A mechanic must be able to open a seed meter while the hopper above it is full. Design the gate that closes the meter's mouth by hand. Five per drone, 500 a year.

Datum is the mouth's centre. The mouth is 45 mm fore and aft and 41 mm across. Along both sides runs a groove 1.4 mm high and 1.2 mm deep, open at both ends. The meter's body ends 26.4 mm aft of the datum and 30.5 mm ahead of it, and is 46 mm wide. Just inside its front end a rubber strip presses up from below and holds the gate by friction. The body is two halves that meet on the centre line. To open the meter, the left half is drawn off to the left, and one groove and half of the end walls under the gate go with it.

The hand comes from behind, where a cover stands 90 mm from the datum. The gate must stay captive and stop by itself both open and shut. Seed presses on it with about 6 N. Dust, damp and rinsing.

A plain plate, pulled right out, could get lost. So the gate is a long plate with a window: open, the window lies under the hopper; pushed 46 mm forward, the solid part does.

The window is 43 x 34.8 mm, between rails that keep the plate in its grooves. When shut, the solid part overlaps the mouth by about 2 mm at each end.

The plate is its own stop. Two ears at the front, 48 mm across, meet the body when it is open. The aft end is bent down into a grip 20 mm wide and 10 mm high, which meets the body when it is shut. There it lies flat on the body, and no finger gets behind it to pull the gate open again: a plain grip would leave only its 1 mm side edges to pinch. So the grip's lower edge is turned aft, by a second bend, into a lip 8 mm long. Open, the lip ends 81.4 mm from the datum, clear of the cover.

Sheet of 1 mm runs freely in the 1.4 mm groove, with 0.3 mm of play a side, and 6 N hardly bends it. With the left half of the meter off, the gate lies on the right half's end walls, which reach only to its middle, and 0.9 mm of its edge stands in the one groove left. That carries the seed, but in a plain gate only friction would keep it from slipping left, and 0.9 mm is enough to drop it. So its right aft corner has a flat finger 5 mm wide, which when shut reaches round the body's aft end and 45 mm forward along its right side, 0.2 mm clear of it. A short finger would hold only the aft end, and the front could still swing left out of the groove. The finger's tip is bevelled, so that it does not catch on the body as the gate is pushed shut. Then at least 0.5 mm stays in the groove over its whole length. Stainless 304 bears damp seed dust without a coating that would wear off in the grooves. Laser and two bends make it, the lip's included; tumbling smooths the edges that slide.

CAD program (build123d, mm):

```python
"""Shut-off slide. Pushed forward, it shuts the hopper, so that the meter can be opened. z = 0 is its upper face, and z runs downward.
x runs forward and y to the right; the gate is drawn open, and the mouth's centre lies at x = -10.5."""

import math
from build123d import *

SHUT_OFF = 3.5
METER_WALL = 2.5
CHAMBER_W = 20.5
MOUTH = (-33, 12)
WIPER_T = 3
WIPER_U = MOUTH[1] + METER_WALL + WIPER_T / 2
WIPER_BACK = WIPER_U + WIPER_T / 2 + METER_WALL
SLIDE_GROOVE = (1.4, 1.2)
SLIDE_T = 1
SLIDE_TRAVEL = 46
SLIDE_RAIL = 4
SLIDE_GRIP = (20, 10)
SLIDE_LIP = 8
SLIDE_FINGER = (5, 45, 0.2)         # width, reach along the body's right side, gap
RIM_AFT = MOUTH[0] - METER_WALL
RIM_FORE = WIPER_BACK
RIM_LEAN = (CHAMBER_W + METER_WALL) * math.tan(math.radians(SHUT_OFF))
SLIDE_AFT = RIM_AFT - RIM_LEAN - SLIDE_TRAVEL - SLIDE_T
CUT = Mode.SUBTRACT


def bent(points, thickness, plane=Plane.XY):
    """The section of a bent sheet: points follow its outside, the metal lies to their left, the inside radius is one thickness."""
    with BuildSketch(plane) as section:
        with BuildLine():
            FilletPolyline(*points, radius=2 * thickness)
            offset(amount=thickness, side=Side.LEFT)
        make_face()
    return section.sketch


width, ears_from = 2 * (CHAMBER_W + SLIDE_GROOVE[1]) - 0.6, RIM_FORE + 0.1
aft = (Align.MIN, Align.CENTER)
# Open, the finger lies wholly behind the body, so that the gate can be put in from the left
finger_w, reach, gap = SLIDE_FINGER
root, tip, inner, neck = SLIDE_AFT + SLIDE_T, RIM_AFT + reach - SLIDE_TRAVEL, CHAMBER_W + METER_WALL + gap, SLIDE_GRIP[0] / 2 + 4
finger = [(root - finger_w, neck), (root + 4 * SLIDE_T, neck), (root + 4 * SLIDE_T, width / 2), (root, width / 2), (root, inner),
          (tip - 3, inner), (tip, inner + 1), (tip, inner + finger_w), (root - finger_w, inner + finger_w)]
with BuildPart() as slide:
    with BuildSketch() as plan:
        with Locations((SLIDE_AFT + 3 * SLIDE_T, 0)):
            Rectangle(ears_from - SLIDE_AFT, width, align=aft)
        with Locations((ears_from, 0)):                     # its ears stop it when it is open
            RectangleRounded(7, 2 * (CHAMBER_W + METER_WALL + 1), 1, align=aft)
        Polygon(*finger, align=None)                        # keeps it in the right groove when the left half is off
        fillet(plan.vertices().group_by(Axis.X)[0], 2)
        with Locations((sum(MOUTH) / 2, 0)):
            RectangleRounded(MOUTH[1] - MOUTH[0] - 2, width - 2 * SLIDE_RAIL, 2, mode=CUT)
    extrude(amount=SLIDE_T)
    extrude(bent([(SLIDE_AFT, SLIDE_GRIP[1] / 2), (SLIDE_AFT, 0), (SLIDE_AFT + 4 * SLIDE_T, 0)], SLIDE_T, Plane.XZ), SLIDE_GRIP[0] / 2, both=True)
    # The grip's lower half, turned aft into the lip that pulls the gate open
    lip = bent([(SLIDE_AFT + SLIDE_T, SLIDE_GRIP[1] / 2 - 1), (SLIDE_AFT + SLIDE_T, SLIDE_GRIP[1]), (SLIDE_AFT - SLIDE_LIP, SLIDE_GRIP[1])], SLIDE_T, Plane.XZ)
    extrude(lip, SLIDE_GRIP[0] / 2, both=True)

result = slide.part
```
